- Covers the right-hand wheel of a shop robot and closes the gap between front and rear skirt.
- Datum: the floor below the drive axle; y runs backward, x outward from the robot's middle.
- Neighbours: front skirt ends at y −162, rear skirt begins at y 45.5, the body above begins 220 mm high.
- The surface must run on from theirs: a squared oval (exponent 2.3) with half axes of 262 mm at 30 mm height, 282 at 100, and 280 from 150 up.
- Inside, the wheel's end reaches x 259 and moves 12 mm up and down. Two upright bracket faces, 24 mm wide, meet the skin at y −135 and 15.
- Trolleys and shoes knock it.
- 300 a year.

This is a large, gently curved shell for 300 robots a year, so I thermoform it from ABS. The sheet takes knocks, and the forming tool is cheap.

The wall is 3 mm. Beside the axle its inner face lies about 20 mm outside the wheel's end, so the wheel moves freely behind it.

The skirt runs from y −160 to 44.5 and from 30 to 218 mm high. That leaves 2 mm to the front skirt, 1 mm to the rear one, and a 2 mm shadow line under the body. Its foot tucks in by 20 mm from the widest point. Seen from the side nothing is undercut, so the part leaves its tool sideways. All four edges are trimmed along upright or level planes: nearly square to the sheet at the top and rear, but about 30° off square at the front and 35° at the foot. There are no openings, and the plain inside gives both brackets a clean face.

CAD program (CadQuery, mm):

```python
"""Right skirt. It lies at negative x: outward is -x here."""

import math
import cadquery as cq

WALL = 3  # thermoformed ABS
SEAM = 1
SKIRT = [(15, 250, -250, 250, 2.3), (30, 262, -262, 262, 2.3), (50, 274, -274, 274, 2.3), (75, 281, -281, 281, 2.3),
         (100, 282, -282, 282, 2.3), (150, 280, -280, 280, 2.3), (275, 280, -280, 280, 2.3)]
SKIRT_FOOT = 30
SKIRT_TOP = 218
FRONT_SEAM_Y, REAR_SEAM_Y = -161, 45
FAR = 400


def hull_row(rows, z, inset=0):
    """Half width, front, rear and fullness at height z, on smooth curves through the rows; inset is square to the skin."""
    k = min(max(sum(r[0] <= z for r in rows) - 1, 0), len(rows) - 2)
    h = rows[k + 1][0] - rows[k][0]
    t, out = (z - rows[k][0]) / h, []
    for c, inward in ((1, -1), (2, 1), (3, -1), (4, 0)):
        rates = [(b[c] - a[c]) / (b[0] - a[0]) for a, b in zip(rows, rows[1:])]
        rates = [rates[0], *rates, rates[-1]]
        p, q = (2 * a * b / (a + b) if a * b > 0 else 0 for a, b in zip(rates[k:k + 2], rates[k + 1:k + 3]))
        rise = rates[k + 1]
        size = rows[k][c] + h * t * (p + t * (3 * rise - 2 * p - q) + t * t * (p + q - 2 * rise))
        slope = p + 2 * t * (3 * rise - 2 * p - q) + 3 * t * t * (p + q - 2 * rise)
        out.append(size + inward * inset * math.hypot(1, slope))
    return out


def contour(half, front, rear, n, z=0, count=40):
    """A full oval at height z."""
    points = []
    for k in range(count):
        s, c = math.sin(2 * math.pi * k / count), math.cos(2 * math.pi * k / count)
        r = (abs(s) ** n + abs(c) ** n) ** (-1 / n)
        points.append(cq.Vector(-half * r * s, (front + rear) / 2 + (rear - front) / 2 * r * c, z))
    edge = cq.Edge.makeSpline(points, periodic=True, parameters=list(range(count + 1)))
    return cq.Wire.assembleEdges([edge])


def hull(inset=0, steps=20):
    """The skirt as one solid, or the room inside it."""
    heights = [SKIRT[0][0] + (SKIRT[-1][0] - SKIRT[0][0]) * k / steps for k in range(steps + 1)]
    loft = cq.Solid.makeLoft([contour(*hull_row(SKIRT, z, inset), z) for z in heights])
    return cq.Workplane(obj=loft)


front, rear = FRONT_SEAM_Y + SEAM, REAR_SEAM_Y - SEAM / 2

result = (
    cq.Workplane("XY", origin=(-FAR, front, SKIRT_FOOT))
    .box(FAR, rear - front, SKIRT_TOP - SKIRT_FOOT, centered=False)
    .intersect(hull())
    .cut(hull(WALL))
)
```
